The cradle of a welding positioner tilts on two pins, one fixed to each upright. Design that pin; both sides take the same one, 1,200 a year.

Datum is the upright's outer face, with depths measured inward. The upright is 5 mm plate with a 30.2 mm hole. Behind it, from 5 to 24 mm, lies a steel block with a 30 mm bore and four M8 threads on a 62 mm circle, at 45° to the vertical. M8 × 30 screws with 1.6 mm washers go in from outside. The cradle's bronze bush, 30 mm bore, runs from 24.3 to 54.3 mm.

The cradle turns slowly by hand through 135°. The worst radial load is 6 kN at the middle of the bush. There is grinding dust about.

I take the pin as a cantilever from its flange and ignore the help of the block's bore. The bush's middle is 39 mm in, so 6 kN gives 234 N m. On a 30 mm pin, with a section modulus of 2,640 mm³, that is 89 MPa, which C45 carries easily.

The pin is 55 mm long, so it passes right through the bush and stands 0.7 mm past it. Bush pressure is 6,000 / (30 × 30) = 6.7 MPa. The diameter is 29.96 mm, to slide in the 30 mm bores.

An 80 mm flange, 10 mm thick, covers the 62 mm screw circle and has four 9 mm holes. With washer, flange and upright, 13 mm of each screw is left for the thread.

Pin and flange seat are turned in one chucking, so they are square to each other. The flange's outer face also has a hole, 8 mm across and 10 mm deep, for a drive-in grease nipple. Alone it would stop level with the flange seat, 39 mm short of the bush's middle: the bush couldn't be greased once the cradle is in, and grinding dust that gets in would stay there. So a 4 mm hole runs on from its floor to a depth of 41 mm and meets a 3 mm radial hole 39 mm in, midway between two screw holes. The radial hole is the smaller, so it still breaks fully into the other if the drill strays by 0.5 mm. It is deburred, to spare the bronze.

The radial hole faces down when the pin is fitted. The cradle bears on the pin's top, so the grease enters where the gap is open, and it pushes dust out at the bush's ends. The 4 mm hole takes less than 1 mm³ from the section modulus, so the 89 MPa stands.

The part in CadQuery (millimetres):

```python
"""Pivot pin. Z = 0 is the upright's outer face; depths inward are negative Z."""

import cadquery as cq

CLEAR = {3: 3.4, 4: 4.5, 6: 6.6, 8: 9, 10: 11}  # clearance holes by thread
PIVOT_D, PIVOT_PLAY, PIVOT_FLANGE, PIVOT_FLANGE_T, PIVOT_PCD = 30, 0.04, 80, 10, 62
PIVOT_BORE, PIVOT_BORE_L = 8, 10
PIVOT_L = 55
GREASE_BORE, GREASE_TO, CROSS_BORE, CROSS_AT = 4, 41, 3, 39  # from the nipple's hole to the middle of the bush; depths inward


def turned(*steps):
    """The half section through (diameter, z) corners, revolved about Z."""
    points = [(d / 2, z) for d, z in steps]
    return cq.Workplane("XZ").polyline(points).close().revolve(360, (0, 0, 0), (0, 1, 0))


d = PIVOT_D - PIVOT_PLAY
pin = turned((0, -PIVOT_L), (d - 2, -PIVOT_L), (d, 1 - PIVOT_L), (d, 0), (PIVOT_FLANGE, 0), (PIVOT_FLANGE, PIVOT_FLANGE_T - 1), (PIVOT_FLANGE - 2, PIVOT_FLANGE_T), (0, PIVOT_FLANGE_T))
pin = (
    pin.faces(">Z").workplane(origin=(0, 0, PIVOT_FLANGE_T))
    .polarArray(PIVOT_PCD / 2, 45, 360, 4)
    .hole(CLEAR[8])
)
pin = (
    pin.faces(">Z").workplane(origin=(0, 0, PIVOT_FLANGE_T))
    .hole(PIVOT_BORE, PIVOT_BORE_L)  # for a drive-in grease nipple
    .faces(">Z").workplane(origin=(0, 0, PIVOT_FLANGE_T))
    .hole(GREASE_BORE, PIVOT_FLANGE_T + GREASE_TO)
)
cross = (
    cq.Workplane("XZ", origin=(0, -PIVOT_D / 2, -CROSS_AT))  # -Y faces down when the pin is fitted
    .circle(CROSS_BORE / 2)
    .extrude(-PIVOT_D / 2)
)

result = pin.cut(cross)
```
